A bent 16 mm tube carries the load of an exoskeleton's left thigh strut. Two half covers give it a smooth, flat outline; this is the half that faces the leg.

- Tube corners, as ahead / out / down from the middle of the hip axis: 0/223/63, 0/223/92, 9/223/237, 91/195/322, 91/133.7/322, bent at 48 mm radius.
- The pair is 19 mm thick. It meets a 46 mm wide metal bar at the top and enters a cup with room for 20 × 19 mm at the tip.
- The outer half has a lip 1 mm high that reaches inside this one, 0.85 to 1.5 mm from the outline.
- 2.2 mm screws join the halves at 18, 116 and 184 mm along the tube, 16 mm behind, 11.3 ahead and 11.5 ahead of it. The middle one comes from the outer half.
- 3 mm pins are driven through the tube from this side, 12 mm from its top and 8.8 mm from its lower end, after the covers are on. The upper one runs sideways, the lower one level from behind to the front, about 51° off square to this half's face.
- It touches clothes, and carries no drive load. 20 a year.

The surface twists round three bends and changes width all the way, and only 20 are needed, so it is printed in tough resin.

With no drive load the skin can be 0.75 mm thick. On this sheltered side seven cross ribs, 0.7 mm thick, are enough. They are cut to the tube's 16 mm and locate the shell on it, with a small relief at the seam so that it slips on. The skin itself lies 0.75 mm clear of the tube along most of its length, and still about 0.4 mm clear next to the lower bend. Ribs and bosses keep back from the seam to leave room for the other half's lip.

Two screws have their heads here, sunk in 4.5 mm bores with 1.2 mm of resin under them. The third bites into a boss with a 1.75 mm pilot hole.

Two 4 mm holes let the cross pins pass with 0.5 mm to spare all round, so the covers can be closed round the tube before its ends are fitted.

CAD program (FreeCAD, mm):

```python
"""Left inner strut shell. The origin is the middle of the hip axis; x points backward, y to the wearer's right and z up."""

import math
import FreeCAD as App
import Part
from FreeCAD import Vector

HIP_Y = 222.5                   # front face of the hip drive's output bearing, from the middle of the body
PIVOT_AHEAD, PIVOT_DROP = 91, 322
THIGH_Y = 122                   # middle of the thigh from the middle of the body
PLATE_Z = 3.5
ARM_T = 3
KNUCKLE_T = 12
ARM_TOP = PLATE_Z + ARM_T
HINGE_Z = ARM_TOP - KNUCKLE_T / 2
STRUT_TOP = 63
STRUT_D = 16
SKIN = 0.75
LAND, LAND_SHARE = 1.5, 0.08    # the outer shell thickens toward the seam
LIP_H = 1                       # where its lip reaches into the inner shell
SHELL_RIB_T = 0.7               # cross ribs stiffen the shells and clamp the tube
LIMB_SCREW_D, LIMB_SCREW_L, LIMB_PILOT_D, LIMB_BOSS_D, LIMB_HEAD_D, LIMB_GRIP = 2.2, 6.5, 1.75, 4.2, 4.5, 1.2
SEAM = 0.5                      # the shells end so far short of the metal, and bear on their tube alone
CROSS_PIN_D = 3
LEAD_IN = 0.4
PRINT_PLAY = 0.2
LIMB_FULLNESS = 0.86            # of the sections' corners: 0.55 is an ellipse
STRUT_Y = HIP_Y + HINGE_Z
GUIDE_MID = 10.5
TIP_Y = THIGH_Y + GUIDE_MID
CUP_T = 1.2
STRUT_T = 19
STRUT_PIN = 12
TIP_PIN = 10
STRUT_PATH = ([(0, -STRUT_Y, -STRUT_TOP), (0, -STRUT_Y, -92), (-9, -STRUT_Y, -237), (-PIVOT_AHEAD, -195, -PIVOT_DROP), (-PIVOT_AHEAD, -TIP_Y - CUP_T, -PIVOT_DROP)],
              (48, 48, 48), (-1, 0, 0))
STRUT_ROWS = [(way, front, rear, STRUT_T) for way, front, rear in (
    (SEAM, 23, 23), (15, 24, 24), (29, 24, 24), (72, 20.5, 26.5), (111, 17, 29), (123, 16, 27), (133, 16, 21.5), (143, 16, 16.5), (159, 17.5, 12), (175, 18.5, 10),
    (193, 15, 11.5), (214, 11, 13.5), (239, 10, 14), (261, 10, 12), (279, 10, 10.5), (299, 10.5, 10), (320, 10.5, 10), (343, 10, 10))]
STRUT_RIBS = [*range(4, 158, 14), *range(158, 343, 26)]
STRUT_SCREWS = [(18, -16, 1), (116, 11.3, -1), (184, 11.5, 1)]                      # way along the tube, way across, and the half that holds the head: 1 is this one


def bends(path):
    """The ways and lengths of a bent tube's straights, and the angles between them."""
    points = [Vector(*point) for point in path[0]]
    ways = [(b - a).normalize() for a, b in zip(points, points[1:])]
    angles = [math.degrees(a.getAngle(b)) for a, b in zip(ways, ways[1:])]
    reach = [0, *(radius * math.tan(math.radians(angle / 2)) for radius, angle in zip(path[1], angles)), 0]
    return ways, [(b - a).Length - reach[k] - reach[k + 1] for k, (a, b) in enumerate(zip(points, points[1:]))], angles


def along(path, way_along):
    """The placement square to a tube so far along it: x across it, and y toward the wearer on the left side."""
    ways, straights, angles = bends(path)
    point, way, across = Vector(*path[0][0]), ways[0], Vector(*path[2])
    for straight, angle, radius, after in zip(straights, angles, path[1], ways[1:]):
        if way_along <= straight:
            break
        point, way_along = point + way * straight, way_along - straight
        turn, axis = min(angle, math.degrees(way_along / radius)), way.cross(after).normalize()
        rotation = App.Rotation(axis, turn)
        arm = way.cross(axis) * radius
        point, way_along = point - arm + rotation.multVec(arm), way_along - radius * math.radians(turn)
        way, across = rotation.multVec(way), rotation.multVec(across)
    return App.Placement(point + way * way_along, App.Rotation(across, way.cross(across), way, "ZXY"))


def half_oval(start=0):
    """The poles of two cubics that make half an oval with full corners, without that share of each at its foot."""
    poles, quarter = [Vector(1, 0, 0), Vector(1, LIMB_FULLNESS, 0), Vector(LIMB_FULLNESS, 1, 0), Vector(0, 1, 0)], []
    while poles:
        quarter = [poles[-1], *quarter]
        poles = [a + (b - a) * start for a, b in zip(poles, poles[1:])]
    return [(pole.x, pole.y) for pole in quarter] + [(-pole.x, pole.y) for pole in quarter[-2::-1]]


def arch(row, wall=0, start=0):
    """Half a limb's section, so far under its skin."""
    return [(u * (row[1 if u > 0 else 2] - wall), v * (row[3] / 2 - wall)) for u, v in half_oval(start)]


def skin_section(row):
    return [arch(row), arch(row, SKIN)[::-1]]


def core_section(row):
    """The room of ribs and bosses, which in the inner shell keep clear of the outer one's lip."""
    inward, up = LAND + PRINT_PLAY, LIP_H + PRINT_PLAY
    return [arch(row, SKIN / 2, LAND_SHARE), [(inward - row[2], up)], [(inward - row[2], 0)], [(row[1] - inward, 0)], [(row[1] - inward, up)]]


def bezier_edge(poles):
    curve = Part.BezierCurve()
    curve.setPoles(poles)
    return curve.toShape()


def bezier_face(poles):
    """A patch that is cubic along the limb."""
    n = len(poles[0])
    surface = Part.BSplineSurface()
    surface.buildFromPolesMultsKnots(poles, (4, 4), (n, n), (0, 1), (0, 1), False, False, 3, n - 1)
    return surface.toShape()


def half_limb(path, rows, section, flat_seam=False):
    """A loft of cubic patches through a limb's sections, each a round of arches and corners. A flat seam is plane where the tube's start is."""
    places, runs = [along(path, row[0]) for row in rows], section(rows[0])
    rings = [[place.multVec(Vector(x, y, 0)) for run in section(row) for x, y in run] for place, row in zip(places, rows)]
    rings = [ring + ring[:1] for ring in rings]
    starts = [0]
    for run in runs:
        starts.append(starts[-1] + len(run))
    corners = [*(k for a, b in zip(starts, starts[1:]) for k in range(a, b, 3)), starts[-1]]
    sides = [slice(a, b + 1) for a, b in zip(corners, corners[1:])]
    steps = [b[0] - a[0] for a, b in zip(rows, rows[1:])]
    rates = [[(q - p) / step for p, q in zip(a, b)] for a, b, step in zip(rings, rings[1:], steps)]
    slopes = [rates[0], *([(p * h + q * g) / (g + h) for p, q in zip(a, b)] for a, b, g, h in zip(rates, rates[1:], steps, steps[1:])), rates[-1]]
    faces = [Part.Face(Part.Wire([bezier_edge(ring[side]) for side in sides])) for ring in (rings[0], rings[-1])]
    for k, step in enumerate(steps):
        net = [rings[k], [p + m * step / 3 for p, m in zip(rings[k], slopes[k])], [p - m * step / 3 for p, m in zip(rings[k + 1], slopes[k + 1])], rings[k + 1]]
        for side in sides:
            poles = [ring[side] for ring in net]
            face = bezier_face(poles)
            if flat_seam and all(abs(pole.y - path[0][0][1]) < 1e-6 for line in poles for pole in line):
                face = Part.Face(face.OuterWire)
            faces.append(face)
    skin = Part.makeCompound(faces)
    skin.sewShape()
    return Part.makeSolid(skin.Shells[0])


def screw_seats(path, screws):
    """Where the screws of a limb's shells cross the seam, z toward the head."""
    return [along(path, way_along) * App.Placement(Vector(across, 0, 0), App.Rotation(Vector(1, 0, 0), -90 * head))
            for way_along, across, head in screws]


def limb_shell(path, rows, d, ribs, screws):
    """The inner shell of a limb, with its ribs and screw bosses."""
    inside, holes = [], []
    for way_along in ribs[::3]:
        rib = Part.makeBox(4 * d, 2 * d, SHELL_RIB_T, Vector(-2 * d, -d, -SHELL_RIB_T / 2))
        bore = Part.makeCylinder(d / 2, d, Vector(0, 0, -d / 2))
        gap = Part.makeBox(d + 2 * LEAD_IN, d * 0.4, d, Vector(-d / 2 - LEAD_IN, -d * 0.2, -d / 2))
        rib = rib.cut(bore).cut(gap)
        inside.append(rib.transformed(along(path, way_along).toMatrix()))
    for seat, screw in zip(screw_seats(path, screws), screws):
        holds_head = screw[2] == 1
        boss = Part.makeCylinder(LIMB_HEAD_D / 2 + SHELL_RIB_T if holds_head else LIMB_BOSS_D / 2, 2 * d, Vector(0, 0, -d))
        inside.append(boss.transformed(seat.toMatrix()))
        if holds_head:
            cutters = [Part.makeCylinder((LIMB_SCREW_D + PRINT_PLAY) / 2, d + 1, Vector(0, 0, -1)),
                       Part.makeCylinder(LIMB_HEAD_D / 2, d, Vector(0, 0, LIMB_GRIP))]
        else:
            depth = LIMB_SCREW_L + LEAD_IN
            cutters = [Part.makeCylinder(LIMB_PILOT_D / 2, depth, Vector(0, 0, LIMB_GRIP - depth))]
        holes += [cutter.transformed(seat.toMatrix()) for cutter in cutters]
    inside = inside[0].multiFuse(inside[1:]).common(half_limb(path, rows, core_section))
    shell = half_limb(path, rows, skin_section, flat_seam=True).multiFuse(inside.Solids).removeSplitter()
    for hole in holes:
        shell = shell.cut(hole)
    return shell


def strut_shell():
    """The left strut's inner shell."""
    shell = limb_shell(STRUT_PATH, STRUT_ROWS, STRUT_D, STRUT_RIBS, STRUT_SCREWS)
    pin = along(STRUT_PATH, STRUT_PIN)
    radius = CROSS_PIN_D / 2 + SEAM
    shell = shell.cut(Part.makeCylinder(radius, STRUT_T, pin.Base, pin.Rotation.multVec(Vector(0, 1, 0))))
    return shell.cut(Part.makeCylinder(radius, STRUT_T, Vector(-PIVOT_AHEAD, -TIP_Y - TIP_PIN, -PIVOT_DROP), Vector(1, 0, 0)))


result = strut_shell()
Part.show(result)
```
